This is the left wall of a cleaning robot's welded steel frame. It joins the floor plate to the tank shelf and carries the covers. Positions are x from the robot's middle, y to the rear, z from the ground, in mm.

- Weld to: floor plate, top at z 214; shelf, top at z 480, y -280 to 236; three 30 mm square cross tubes, centres z 463, y -262, -160 and 65. Tubes and shelf are cut to meet the wall's inner face.
- Side covers seat at x 272, with M5 screws from outside at (y, z) -196, 300; -196, 630; 40, 712; 186, 470.
- The top cover rests at z 900, with M5 screws from above at x 258, y -170 and 110.
- Two tanks are steadied by M6 screws at y -245 and 184, z 712, and may sit 4 mm off.
- A battery, y -20 to 215, z 244 to 434, slides out through the wall.
- Load: half of 900 N from the shelf. Wet surroundings.
- 1,200 a year.

The wall is a flat plate with many holes and two seats at right angles, so I laser-cut it from 2.5 mm S235 and bend only the seats. It is powder-coated after welding.

The lowest window is 387 × 203 mm, which clears the battery's 235 × 190. Beside it stand strips of 115 and 36 mm. Less a screw hole, they carry 450 N over 144 × 2.5 mm², 1.3 MPa, so stress doesn't set the thickness. Two more windows above the shelf save weight and leave a band at z 712, where a cover screw and both tank screws sit.

Two tabs, 50 mm wide, rise from the top edge and fold inward at z 900 for the top cover. All cover screws get 7.1 mm holes that centre M5 weld nuts, because nobody can hold a loose nut behind a tank. The tank holes are 14 mm: round an M6 screw they leave the 4 mm that the tanks may stray.

CAD program (build123d, mm):

```python
"""Left side frame."""

from functools import cache
from math import acos, sin, tan
from build123d import *

X = Vector(1, 0, 0)
Z = Vector(0, 0, 1)
ADD = Mode.ADD
CUT = Mode.SUBTRACT
SIDES = (1, -1)  # left, right
WELD_NUT = {3: (7.5, 3, 4.5), 4: (9, 3.5, 6), 5: (10, 4, 7), 6: (11, 5, 8), 8: (14, 6.5, 10.5)}  # DIN 929: across flats, height, collar
NUT_HOLE = {d: collar + 0.1 for d, (_, _, collar) in WELD_NUT.items()}


def at(point, way=Z, x_dir=None):
    """A place whose z points along way; for a screw, toward its head."""
    return Plane(point, x_dir=x_dir, z_dir=way).location


def places(points, way=Z):
    return [at(point, way) for point in points]


def paired(points):
    """Each point, and its image on the right side."""
    return [(side * p[0], *p[1:]) for p in points for side in SIDES]


def across(points, x):
    """Places at (y, z) on both faces +-x, looking outward."""
    return [at((side * x, y, z), X * side) for side in SIDES for y, z in points]


def on(homes, local):
    return [home * place for home in homes for place in local]


def rect(u0, v0, u1, v1, r=0):
    return [(u0, v0, r), (u1, v0, r), (u1, v1, r), (u0, v1, r)]


def corner(before, here, after, r):
    """Start, middle and end of the arc that rounds a corner."""
    a, b = (before - here).normalized(), (after - here).normalized()
    half = acos(a.dot(b)) / 2
    return here + a * (r / tan(half)), here + (a + b).normalized() * (r / sin(half) - r), here + b * (r / tan(half))


def outline(corners, grow=0.0):
    """The face inside corners (u, v, radius), with every side moved out by grow."""
    points = [Vector(c[0], c[1]) for c in corners]
    turn = 1 if sum(a.cross(b).Z for a, b in zip(points, points[1:] + points[:1])) > 0 else -1
    moved, radii = [], []
    for before, here, after, c in zip(points[-1:] + points, points, points[1:] + points[:1], corners):
        m, n = ((q - p).normalized().cross(Z) * turn for p, q in ((before, here), (here, after)))
        moved.append(here + (m + n) * (grow / (1 + m.dot(n))))
        radii.append(max(c[2] + (grow if m.cross(n).Z * turn > 0 else -grow), 0.5) if len(c) > 2 and c[2] else 0)
    arcs = [corner(a, b, c, r) if r else (b, b, b) for a, b, c, r in zip(moved[-1:] + moved, moved, moved[1:] + moved[:1], radii)]
    edges = []
    for arc, following, r in zip(arcs, arcs[1:] + arcs[:1], radii):
        edges += [Edge.make_three_point_arc(*arc)] if r else []
        edges += [Edge.make_line(arc[2], following[0])] if (arc[2] - following[0]).length > 1e-4 else []
    return Face(Wire(edges))


def bent_section(path, t, r):
    """The section of a sheet whose face runs through path; the metal lies to its left, and r is the inner radius."""
    points = [Vector(*p) for p in path]
    ways = [(b - a).normalized() for a, b in zip(points, points[1:])]
    near, far = [(*path[0], 0)], [(*tuple(points[0] + Z.cross(ways[0]) * t)[:2], 0)]
    for point, a, b in zip(points[1:], ways, ways[1:]):
        m, n, left = Z.cross(a), Z.cross(b), a.cross(b).Z > 0
        near.append((point.X, point.Y, r + t if left else r))
        far.append((*tuple(point + (m + n) * (t / (1 + m.dot(n))))[:2], r if left else r + t))
    return [*near, (*path[-1], 0), (*tuple(points[-1] + Z.cross(ways[-1]) * t)[:2], 0), *reversed(far)]


def pad(plane, corners, z0, z1, mode=ADD, grow=0.0):
    extrude(plane.offset(z0) * outline(corners, grow), z1 - z0, dir=plane.z_dir, mode=mode)


def turned(profile, spots=(Location(),), mode=ADD):
    """A revolve about z of the corners (diameter, z), at each of spots."""
    solid = Solid.revolve(Plane.XZ * outline([(c[0] / 2, *c[1:]) for c in profile]), 360, Axis.Z)
    add([spot * solid for spot in spots], mode=mode)


def rod(d, z0, z1, spots=(Location(),), mode=ADD, d1=None):
    turned([(0, z0), (d, z0), (d1 or d, z1), (0, z1)], spots, mode)


def holes(spots, d, depth, start=0):
    rod(d, -depth, -start, spots, CUT)


THICK = 4.4
HEM_Z = 210
HOSE_Y = 303
BASE_T = 4
FRAME_X = 272
SIDE_T = 2.5
BASE_TOP = HEM_Z + BASE_T
BOX_HALF = 243
SHELF_Z = 480
TANK_W = 490
TANK_H = 415
TANK_PLAY = 5  # room above and beside the tanks for the scatter of rotational moulding
TANK_TOP = SHELF_Z + TANK_H
TRAY_Z = TANK_TOP + TANK_PLAY
CLEAN_TANK, WASTE_TANK = Location((0, -160, SHELF_Z), (0, 0, 180)), Pos(0, 99, SHELF_Z)
SIDE_WELLS = across([(-196, 300), (-196, 630), (40, 712)], FRAME_X)
LEFT_WELLS = [at((FRAME_X, 186, 470), X), *places([(BOX_HALF, HOSE_Y, 400), (BOX_HALF, HOSE_Y + 10, 800)], X)]
BELT_SCREWS = places(paired([(258, y, TRAY_Z + THICK) for y in (-170, 110)]))
FRAME_WELLS = [*SIDE_WELLS[:3], LEFT_WELLS[0]]
TANK_BOSSES = on([CLEAN_TANK, WASTE_TANK], across([(85, 232)], TANK_W / 2))
BOSS_HOLE = 14


def folded(plane, path, t, z0, z1, r=None):
    """A length of bent sheet."""
    pad(plane, bent_section(path, t, r or t), z0, z1)


@cache
def make_left_side_frame():
    with BuildPart() as frame:
        pad(Plane.YZ, [(-280, BASE_TOP), (258, BASE_TOP), (258, 560), (230, 620), (230, 885, 10), (-280, 885, 10)], FRAME_X - SIDE_T, FRAME_X)
        for screw in BELT_SCREWS[::2]:
            folded(Plane.XZ, [(FRAME_X, 880), (FRAME_X, TRAY_Z), (TANK_W / 2 + TANK_PLAY, TRAY_Z)], SIDE_T, -screw.position.Y - 25, -screw.position.Y + 25)
        for window in (rect(-165, 243, 222, 446, 4), rect(-165, 515, 185, 680, 20), rect(-235, 745, 185, 850, 20)):
            pad(Plane.YZ, window, 260, 280, CUT)
        holes(FRAME_WELLS, NUT_HOLE[5], SIDE_T)
        holes(BELT_SCREWS[::2], NUT_HOLE[5], 8)
        rod(BOSS_HOLE, 0, 30, TANK_BOSSES, CUT)
    return frame.part


result = make_left_side_frame()
```
